Design the end plate through which a ceramic fuse body is filled with sand and by which a handle grips it. Datum: the blade's axis at the plate's inner face, y up, z outward.

- **Body:** 29.5 x 46 mm, 5 mm corners, centred at y = 1.5, behind a 0.4 mm gasket. Cavity 19 x 35 mm, 9 mm corners.
- **Screws:** 2.9 mm, heads 5.5 mm, at x = ±9.75, y = 19.5 and -16.5. The body's holes scatter by 2%.
- **Blade:** 15 x 6 mm, round top, lower edge tapered 35° a side to a 1.5 mm nose with 7 mm blends. Its foot, behind the plate, reaches y = 9.25. It is staked against a face at z = 1.5.
- **Handle:** shoulders at y = 27.5; lug head 10 mm wide from y = 30.5 to 37.5, on a 6 mm neck; lug's mid-plane at z = -0.15 to 1.35. It pulls with 125 N.
- **Plug:** a 4.5 mm cup with a 0.6 mm radius under its flange, pressed in and swelled 2.7 mm below the outer face.

Mass matters. 200,000 a year.

The plate carries force but no current, so I use aluminium 5052-H32 sheet, 1.5 mm thick, blanked and formed in a press tool. In the 6 mm neck 125 N gives 14 MPa.

The filling hole sits at y = 13.5, between the blade's foot and the top of the cavity, so sand falls straight in. It is 4.4 mm, which grips the 4.5 mm plug. The sheet alone is too thin for a lock 2.7 mm down, so a collar, 5.7 mm across, stands 1.2 mm inward. It clears the foot by 1.4 mm. A 5.2 mm countersink makes room for most of the radius under the plug's flange.

Screw holes are 3.8 mm: 0.45 mm of play a side covers 2% of the 20.5 mm from the pattern's centre. The slot follows the blade with 0.075 mm of play all round until staking.

Lug and shoulders step 0.4 mm toward the body, which puts the lug's mid-plane at z = 0.35. A shallow rib runs down the lug.

The part in CadQuery (millimetres):

```python
"""Filling plate."""

from math import atan, degrees, radians, sin, tan
import cadquery as cq

BLADE_H, BLADE_T = 15, 6
SHOULDER_RISE, LUG_RISE = 35, 10  # blade's lower edge to shoulder, shoulder to lug's top
LUG_W, NECK_W, NECK_H = 10, 6, 3
BODY_W = 29.5
BODY_H = 46
BODY_R = 5
AXIS_Z = 21.5
SCREW_PITCH = (BODY_W - 2 * BODY_R, BODY_H - 2 * BODY_R)
MID_Y = BODY_H / 2 - AXIS_Z
SCREWS = [(i * SCREW_PITCH[0] / 2, MID_Y + j * SCREW_PITCH[1] / 2) for i in (-1, 1) for j in (-1, 1)]
PLATE_T, PLATE_INSET = 1.5, 0.5
SLOT_PLAY = 0.15  # until the blade is staked
SCREW_HOLE_D = 3.8  # takes up 2% of firing scatter in the body's holes
PLATE_W, PLATE_R = BODY_W - 2 * PLATE_INSET, BODY_R - PLATE_INSET
SHOULDER_W, SLOPE_Y, NOTCH_W, NOTCH_H = 21, 21.5, 2.2, 3
SHOULDER_Y = SHOULDER_RISE - BLADE_H / 2
HALF_OUTLINE = [  # x, y, corner radius
    (PLATE_W / 2, PLATE_INSET - AXIS_Z, PLATE_R), (PLATE_W / 2, SLOPE_Y, 5), (SHOULDER_W / 2, SHOULDER_Y, 1),
    (NECK_W / 2 + NOTCH_W, SHOULDER_Y, 0.8), (NECK_W / 2 + NOTCH_W, SHOULDER_Y - NOTCH_H, 1),
    (NECK_W / 2, SHOULDER_Y - NOTCH_H, 1), (NECK_W / 2, SHOULDER_Y + NECK_H, 0.8),
    (LUG_W / 2, SHOULDER_Y + NECK_H, 0.8), (LUG_W / 2, SHOULDER_Y + LUG_RISE, 1.5)]
STEP_H, STEP_RUN = 0.4, 1  # lug and shoulders step toward the body, along its top edge and corners
RIB_Y, RIB_L, RIB_W, RIB_H, RIB_SLOPE = 30.5, 10, 1, 0.5, 30  # the crest; it runs through the neck's root into the step
FILL_Y, FILL_D = 13.5, 4.4
COLLAR_D, COLLAR_H, FILL_SINK_D = 5.7, 1.2, 5.2
NOSE_ANGLE, NOSE_R, NOSE_BLEND = 35, 1.5, 7  # the lower edge leads into the jaws


def mirrored(half):
    return half + [(-x, y, r) for x, y, r in reversed(half)]


def rounded(corners):
    """A prism through the plate from corners (x, y, radius)."""
    prism = (
        cq.Workplane("XY", origin=(0, 0, -PLATE_T))
        .polyline([c[:2] for c in corners]).close()
        .extrude(2 * PLATE_T)
    )
    for x, y, r in corners:
        prism = prism.edges(cq.selectors.NearestToPointSelector((x, y, 0))).fillet(r)
    return prism


def blade_prism(play=0):
    """The blade's section, larger by play: round on top, tapered to a nose below."""
    tilt, half_t = radians(NOSE_ANGLE), (BLADE_T + play) / 2
    apex = NOSE_R - BLADE_H / 2 - (NOSE_R + play / 2) / sin(tilt)
    flank_y, top = apex + half_t / tan(tilt), (BLADE_H + play) / 2
    return (
        cq.Workplane("XY", origin=(0, 0, -PLATE_T))
        .moveTo(0, apex)
        .lineTo(half_t, flank_y)
        .lineTo(half_t, top - half_t)
        .threePointArc((0, top), (-half_t, top - half_t))
        .lineTo(-half_t, flank_y)
        .close()
        .extrude(2 * PLATE_T)
        .edges("|Z").edges(">>Y[1]").fillet(NOSE_BLEND + play / 2)
        .edges("|Z").edges("<Y").fillet(NOSE_R + play / 2)
    )


def plate_form(level):
    """All that lies on the body's side of a plate's inner skin (level 0) or its outer skin (level PLATE_T)."""
    top, flare = MID_Y + BODY_H / 2 - PLATE_INSET, 2 * (STEP_H + RIB_H) / tan(radians(RIB_SLOPE))
    slab = (
        cq.Workplane("XY", origin=(0, 0, level - STEP_H))
        .rect(2 * BODY_W, 2 * BODY_H)
        .extrude(-level - 3 * PLATE_T)
    )
    step_outline = (
        cq.Sketch()
        .rect(BODY_W + 2 * STEP_RUN, 2 * (top + STEP_RUN))
        .vertices().fillet(BODY_R + STEP_RUN)
    )
    step = (
        cq.Workplane("XY", origin=(0, 0, level - STEP_H))
        .placeSketch(step_outline)
        .extrude(STEP_H, taper=degrees(atan(STEP_RUN / STEP_H)))
    )
    rib = (
        cq.Workplane("XY", origin=(0, RIB_Y, level))
        .workplane(invert=True)
        .slot2D(RIB_L + flare, RIB_W + flare, 90)
        .extrude(STEP_H + RIB_H, taper=90 - RIB_SLOPE)
    )
    return slab.union(step).cut(rib)


def end_plate():
    """The plate without its collar and filling hole: outline, step, lug rib, blade slot and screw holes."""
    screw_holes = (
        cq.Workplane("XY", origin=(0, 0, -PLATE_T))
        .pushPoints(SCREWS)
        .circle(SCREW_HOLE_D / 2)
        .extrude(2 * PLATE_T)
    )
    outline = rounded(mirrored(HALF_OUTLINE)).cut(blade_prism(SLOT_PLAY)).cut(screw_holes)
    return plate_form(PLATE_T).cut(plate_form(0)).intersect(outline)


collar = cq.Workplane("XY", origin=(0, FILL_Y, 0)).circle(COLLAR_D / 2).extrude(-COLLAR_H)

result = (
    end_plate()
    .union(collar)
    .copyWorkplane(cq.Workplane("XY", origin=(0, FILL_Y, PLATE_T)))
    .cskHole(FILL_D, FILL_SINK_D, 90)
)
```
